Track tension on this carrier is set by M12 socket screws at the rear end of each track beam. Each screw needs something fixed to pull against: that's your part, four a machine, 1,200 a year.

Datum is the screw's axis, which runs lengthwise. The beam's side wall is 10 mm to one side and its top web 26 mm above; they meet in a bend of 4 mm inside radius. The screw head is 18 mm across and 12 high, and must end flush with the beam. The wheel axle runs crosswise 30 mm below. A block on it rises to 15 mm below the screw, and a collar further inboard, ending 10.8 mm from the screw's axis, rises to 12 mm below. The block's ear comes back against your part as the end stop. Pull per screw is up to 2.2 kN.

A plain plate set across the corner can be welded to both the wall and the web, which holds it far better than one edge would. A square wall edge would leave no room for its weld, though: the screw head stands 1 mm from the wall, and on the plate's other face the block's ear comes within 0.2 mm of it. That edge is therefore bevelled by 5 mm, and its weld, on the head's side, is dressed flush; the web gets a plain fillet, on the head's side too. The plate is turned over for the opposite wall, so both faces have the bevel and one plate fits all four places; the bevel on the ear's side stays empty. The screw's hole ends 3.2 mm from the wall, so in the plate the bevel would cut into it and the weld would fill it. The plate is therefore welded in without its hole, which is then drilled from the beam's rear end. The frame's designer is asked to put that hole on the welded frame's drawing, 10 mm from the wall and 26 mm below the web. I use 12 mm S235, laser cut, and a 13.5 mm hole so the screw passes freely even if the drill runs off a little.

Even if the wall edge carried everything, 2.2 kN at 10 mm is 22 N m. Between the bevels, 2 mm of the edge is left to press on the wall, and its middle lies 3.5 mm from the middle of the weld. On the weld in the bevel, 32 x 5 mm, the 22 N m thus pulls with 6.3 kN; together with the 2.2 kN across it, that makes about 42 MPa. The edge presses with the same 6.3 kN on 32 x 2 mm, about 98 MPa. S235 yields at 235 MPa.

The plate reaches 16 mm inboard of the screw, enough to seat the head all round. Below, it stops at 12 mm, which leaves 3 mm over the block but is level with the top of the collar. The inboard lower corner is therefore rounded to 12 mm, which gives 2 mm where the collar ends and still seats the head. A 6 mm round would have risen only 0.05 mm there, and a plate welded slightly low would catch the collar. Even so, the jig must not let the plate sit low. The corner at the beam's bend is cut back by 6 mm to clear the radius.

CAD program (CadQuery, mm):

```python
"""Tension lug, as it is welded in; the screw's 13.5 hole is drilled afterwards."""

import cadquery as cq

IDLER_Z = 150
BEAM_W = 132
BEAM_T = 4
BEAM_TOP = 210
BEAM_IN = BEAM_W / 2 - BEAM_T
FORK_PLAY = 0.2  # between the axle's block and the beam's wall
SNIPE = 6
PULL_Z = 30
LUG_T, LUG_INNER, LUG_UNDER = 12, 16, 12
LUG_BEVEL = 5  # for the weld to the wall; on both faces, as the lug is turned over for the opposite wall
BLOCK_T = 19.5
UNDER_WEB = BEAM_TOP - BEAM_T - IDLER_Z
PULL_Y = BEAM_IN - FORK_PLAY - BLOCK_T / 2


def tension_lug_outline():
    """Round the screw, with the beam's wall at +x and its web at +y; sniped to clear the bend, and rounded to clear the axle's collar."""
    wall, web = BEAM_IN - PULL_Y, UNDER_WEB - PULL_Z
    points = [(-LUG_INNER, -LUG_UNDER), (wall, -LUG_UNDER), (wall, web - SNIPE), (wall - SNIPE, web), (-LUG_INNER, web)]
    return cq.Sketch().polygon([*points, points[0]]).vertices("<X and <Y").fillet(12).reset()


lug = (
    cq.Workplane("XY")
    .placeSketch(tension_lug_outline())
    .extrude(LUG_T)
    .faces(">X")
    .edges("|Y")
    .chamfer(LUG_BEVEL)
)

result = lug
```
